A prosthetic wrist turns in three ball bearings, and this part holds them. Z is 0 at the turning seam, positive towards the hand.

1. Bearings 25 x 32 x 4: two at z -6.5 to -14.5, fitted from the front, one at z -33 to -37, fitted from the rear. Radial loads 812 N and 589 N.
2. Sleeve: 39.5 mm bore at z -7.7 to -19 and -35.5 to -41; front edge at z -7.7.
3. Collar: 42 mm bore ahead of the sleeve; four M3 screws at z -12.6, every 90 degrees from 0, reach in to radius 16.45.
4. Brush board on the front face, z -4.3: M2 screws at radius 17.9, 135 and 315 degrees.
5. Drive case on the rear face, z -41: 32.17 mm pilot, 1 mm high; M2 screws at radius 17.7, 0, 120 and 240 degrees.
6. Two 1.4 mm leads run the full length at 45 and 225 degrees.
7. Yearly need: 600.

The bearings set the form: a turned 6061 tube with a seat at each end and a 30.4 mm bore between, whose edges are the shoulders that both sets press against. The seats are 31.988 mm, a light press.

Outside, a 41.96 mm flange centres in the collar and two 39.46 mm lands fit the sleeve. They lie over the bearings, so the loads pass straight out. Between them nothing touches, and I turn the waist down to 33.5 mm, a wall of 1.55 mm.

The leads get milled grooves 2.2 mm wide with their floor at radius 18.1, which leaves 2.1 mm over the front bearings.

The wall at the collar screws is only 3.7 mm, so their M3 holes go right through into the bearing seat. The screws end at radius 16.45, 0.45 mm short of the outer ring, with about 3.3 mm of thread engaged. The M2 holes go 5 mm deep in front and 6.4 mm behind.

The model, in CadQuery:

```python
"""Bearing housing."""

from math import cos, radians, sin
import cadquery as cq


def polar(radius, angle, centre=(0, 0)):
    return centre[0] + radius * cos(radians(angle)), centre[1] + radius * sin(radians(angle))


COLLAR_BORE = 42
COLLAR_SCREW_Z = -12.6
COLLAR_SCREW_ANGLES = (0, 90, 180, 270)
SLOT_ANGLES = (45, 225)
SLOT_W = 2.2
SLEEVE_BORE = 39.5
BEARING_D = 32
BEARING_W = 4
BEARING_Z = (-10.5, -14.5, -37)
HOUSING_FRONT, HOUSING_SHOULDER, HOUSING_END, WAIST_D, WAIST, WEB_BORE, GROOVE_FLOOR = -4.3, -7.5, -41, 33.5, (-18, -32.5), 30.4, 18.1
BRUSH_SCREW_R = 17.9
BRUSH_SCREW_ANGLES = (135, 315)
BRUSH_SCREW_DEPTH = 5
WRIST_PILOT = (32.2, 1)
WRIST_SCREW_DEPTH = 6.4
WRIST_SCREWS = [polar(17.7, angle) for angle in (0, 120, 240)]
RUNNING = 0.04
LIGHT_PRESS = 0.012


def turned(*section):
    """Revolves a section of (radius, z) corners about Z."""
    return cq.Workplane("XZ").polyline(section).close().revolve(360, (0, 0, 0), (0, 1, 0))


def radial(radius, angle, z):
    """The plane that touches a cylinder about Z and looks outward."""
    return cq.Plane(origin=(*polar(radius, angle), z), xDir=(0, 0, 1), normal=(*polar(1, angle), 0))


flange, land, waist = (COLLAR_BORE - RUNNING) / 2, (SLEEVE_BORE - RUNNING) / 2, WAIST_D / 2
seat, web, pilot = (BEARING_D - LIGHT_PRESS) / 2, WEB_BORE / 2, WRIST_PILOT[0] / 2
_, front, rear = BEARING_Z
housing = turned(
    (seat + 0.3, HOUSING_FRONT), (flange - 0.3, HOUSING_FRONT), (flange, HOUSING_FRONT - 0.3), (flange, HOUSING_SHOULDER), (land, HOUSING_SHOULDER),
    (land, WAIST[0]), (waist, WAIST[0]), (waist, WAIST[1]), (land, WAIST[1]), (land, HOUSING_END + 0.4), (land - 0.4, HOUSING_END),
    (pilot + 0.2, HOUSING_END), (pilot, HOUSING_END + 0.2), (pilot, rear - 0.5), (seat, rear), (seat, rear + BEARING_W), (web, rear + BEARING_W),
    (web, front), (seat, front), (seat, HOUSING_FRONT - 0.3),
)
for angle in SLOT_ANGLES:  # ways for the brush leads
    housing = housing.cut(cq.Workplane(radial(GROOVE_FLOOR, angle, 0)).rect(-2 * HOUSING_END, SLOT_W).extrude(4))
for angle in COLLAR_SCREW_ANGLES:
    housing = housing.cut(cq.Workplane(radial(land, angle, COLLAR_SCREW_Z)).circle(3 / 2).extrude(-4))
brush_screws = (
    cq.Workplane("XY", origin=(0, 0, HOUSING_FRONT))
    .pushPoints([polar(BRUSH_SCREW_R, angle) for angle in BRUSH_SCREW_ANGLES])
    .circle(2 / 2)
    .extrude(-BRUSH_SCREW_DEPTH)
)
wrist_screws = (
    cq.Workplane("XY", origin=(0, 0, HOUSING_END))
    .pushPoints(WRIST_SCREWS)
    .circle(2 / 2)
    .extrude(WRIST_SCREW_DEPTH)
)

result = housing.cut(brush_screws).cut(wrist_screws)
```
